- Job: main plate of a load-carrying quadcopter. It closes the arm joint from above and carries the electronics.
- Datum: centre of the craft, midway between its four motors, nose towards -y, mm.
- Four arms lie under it. Their M3 bolts come up at (±6.8, ±26.1) and (±19.9, ±35.3) and end 5 mm above the arms. Boards above make their ends hard to reach with a spanner.
- 2 mm locating pins rise at (±3.0, ±21.0) and (±14.5, ±29.0).
- Above it: M3 standoffs at (±15.5, -89.5), (±9.5, ±35.5), (±10, 96.5); boards on a 30.5 mm square at the centre; a transmitter on a 20 mm square about (0, 72). Both need air.
- Two camera plates, 2.5 mm thick, stand on it with 5 mm tabs at (±10.75, -96).
- Load: each arm brings up to 4.1 N m, shared with a plate below.
- 2,000 a year.

The plate is mostly a hole pattern, so I rout it from 3 mm phenolic laminate, which also insulates the boards. The outline follows the holes: 50 mm wide at the outer arm bolts, where 3 mm of wall remains outside each hole, and slimmer elsewhere.

No spanner reaches the arm bolts' ends, so their eight holes are 4.2 mm for press-in nuts. These holes stay sharp, because the nut's knurl must bite; the 3.2 mm screw holes and the pin holes get a 0.3 mm lead-in below. The pin holes are 2.1 mm, so the deck drops over pins that already locate the arms.

A 16 mm hole under the boards and a 10 x 26 mm slot under the transmitter let air through. Four triangular windows lighten the nose. The tab slots are 0.2 mm larger than the tabs, with 0.85 mm reliefs in the corners, since a round cutter can't leave them square.

The part in build123d (millimetres):

```python
"""Lower deck."""

import math
from build123d import *

MOTOR_X, MOTOR_Y = 139.5, 119  # 367 mm from motor to motor across the diagonal
ARM_ANGLE = 35
DECK_T = 3
CHEEK_T = 2.5
M3_HOLE = 3.2
LEAD_IN, DRILLED_MAX = 0.3, 5  # the chamfer at a mouth; a plate's holes under this size are drilled
PRESS_NUT_HOLE = 4.2
DOWEL_FREE = 2.1
RELIEF_R = 0.85  # dog-bone that lets a square tab seat in a routed slot
FRONT_POST, MID_POST, REAR_POST = (15.5, -89.5), (9.5, 35.5), (10, 96.5)
STACK_PITCH = 30.5  # standard 30.5 x 30.5 flight stack
VTX_PITCH, VTX_Y = 20, 72  # standard 20 x 20 pattern
ARM_BOLTS = (-162, -146)
ARM_DOWELS = ((-168, -2), (-154, -2))  # they place and clock the arm before a bolt is in
WAIST = [(25, 31, 4), (25, 39.5, 4)]  # the lobe that carries an arm's outer bolt
WAIST_X, WAIST_Y = 20, 19
DECK_NOSE = [(5.5, -102.5, 4), (10.5, -106.5, 3), (17.5, -101, 10), (21, -89.5, 8), (16.5, -81, 5), (16.5, -44, 5)]
DECK_TAIL = [(17, 44, 5), (17, 84, 10), (14.5, 91, 8), (14.5, 102, 4)]
DECK_WINDOWS = [[(0, -58, 1.5), (9, -46, 1.5), (-9, -46, 1.5)], [(0, -65, 1.5), (-9, -77, 1.5), (9, -77, 1.5)],
                [(3.5, -61.5, 1.5), (12.5, -73.5, 1.5), (12.5, -49.5, 1.5)], [(-3.5, -61.5, 1.5), (-12.5, -49.5, 1.5), (-12.5, -73.5, 1.5)]]
DECK_VENT_D, VTX_VENT = 16, (10, 26)  # air for the boards
CAMERA_W = 19  # standard 19 mm micro camera, M2 side holes
CAMERA_Y = -96
TAB_L = 5
TAB_PLAY = 0.2
CHEEK_X = (CAMERA_W + CHEEK_T) / 2
ROTORS = [("front left", 1, -1, -1, 14, 70), ("front right", -1, -1, 1, 68, 16), ("rear right", -1, 1, -1, 47, 2), ("rear left", 1, 1, 1, 20, 37)]


def outline(corners):
    """A face from corners (x, y, radius): straight edges, each corner rounded to its radius."""
    points, arcs = [Vector(x, y) for x, y, _ in corners], []
    for k, (corner, (_, _, radius)) in enumerate(zip(points, corners)):
        back, on = (points[k - 1] - corner).normalized(), (points[(k + 1) % len(points)] - corner).normalized()
        half = math.radians(back.get_angle(on)) / 2
        reach = radius / math.tan(half)
        arcs.append((corner + back * reach, corner + (back + on).normalized() * (radius / math.sin(half) - radius), corner + on * reach))
    edges = []
    for before, arc in zip(arcs[-1:] + arcs, arcs):
        edges.append(Edge.make_line(before[2], arc[0]))
        if (arc[0] - arc[2]).length > 1e-6:
            edges.append(Edge.make_three_point_arc(*arc))
    face = Face(Wire(edges))
    return face if face.normal_at().Z > 0 else -face


def both_sides(corners):
    """The corners of the +x side, and their mirror image on the way back."""
    return corners + [(-x, y, r) for x, y, r in reversed(corners) if x]


def both_ends(corners):
    """The corners of the +y end, after their mirror image."""
    return [(x, -y, r) for x, y, r in reversed(corners) if y] + corners


def pair(x, y):
    return [(x, y), (-x, y)]


def four(x, y):
    return [(side * x, end * y) for _, side, end, *_ in ROTORS]


def on_arm(along, across=0):
    """A point of the rear left arm, in the frame's x and y."""
    point = Vector(along, across).rotate(Axis.Z, ARM_ANGLE)
    return MOTOR_X + point.X, MOTOR_Y + point.Y


def tab_slot():
    """The slot for a camera plate's tab, with a relief in each corner."""
    wide, long = CHEEK_T + TAB_PLAY, TAB_L + TAB_PLAY
    with BuildSketch(mode=Mode.PRIVATE) as slot:
        Rectangle(wide, long)
        with GridLocations(wide - RELIEF_R * 1.3, long - RELIEF_R * 1.3, 2, 2):
            Circle(RELIEF_R)
    return slot.face()


def mouths(plate):
    """The edges of a plate's drilled holes."""
    return plate.edges().filter_by(GeomType.CIRCLE).filter_by(lambda edge: edge.is_closed and edge.radius < DRILLED_MAX / 2)


DOWELS = [place for dowel in ARM_DOWELS for place in four(*on_arm(*dowel))]
PRESS_NUTS = [place for along in ARM_BOLTS for place in four(*on_arm(along))]
END_POSTS = pair(*FRONT_POST) + pair(*REAR_POST)
POSTS = END_POSTS + four(*MID_POST)
STACK = four(STACK_PITCH / 2, STACK_PITCH / 2)
VTX_HOLES = [(x, VTX_Y + y) for x, y in four(VTX_PITCH / 2, VTX_PITCH / 2)]
MIDDLE = both_ends([(WAIST_X, WAIST_Y, 10), *WAIST])

with BuildPart() as deck:
    with BuildSketch():
        add(outline(both_sides(DECK_NOSE + MIDDLE + DECK_TAIL)))
        for window in DECK_WINDOWS:
            add(outline(window), mode=Mode.SUBTRACT)
        Circle(DECK_VENT_D / 2, mode=Mode.SUBTRACT)
        with Locations((0, VTX_Y)):
            RectangleRounded(*VTX_VENT, 3, mode=Mode.SUBTRACT)
        slot = tab_slot()
        with Locations(*pair(CHEEK_X, CAMERA_Y)):
            add(slot, mode=Mode.SUBTRACT)
    extrude(amount=DECK_T)
    with Locations(*POSTS, *STACK, *VTX_HOLES):
        Hole(M3_HOLE / 2)
    with Locations(*DOWELS):
        Hole(DOWEL_FREE / 2)
    chamfer(mouths(deck).group_by(Axis.Z)[0], LEAD_IN)
    with Locations(*PRESS_NUTS):
        Hole(PRESS_NUT_HOLE / 2)  # a broaching nut wants a sharp edge

result = deck.part
```
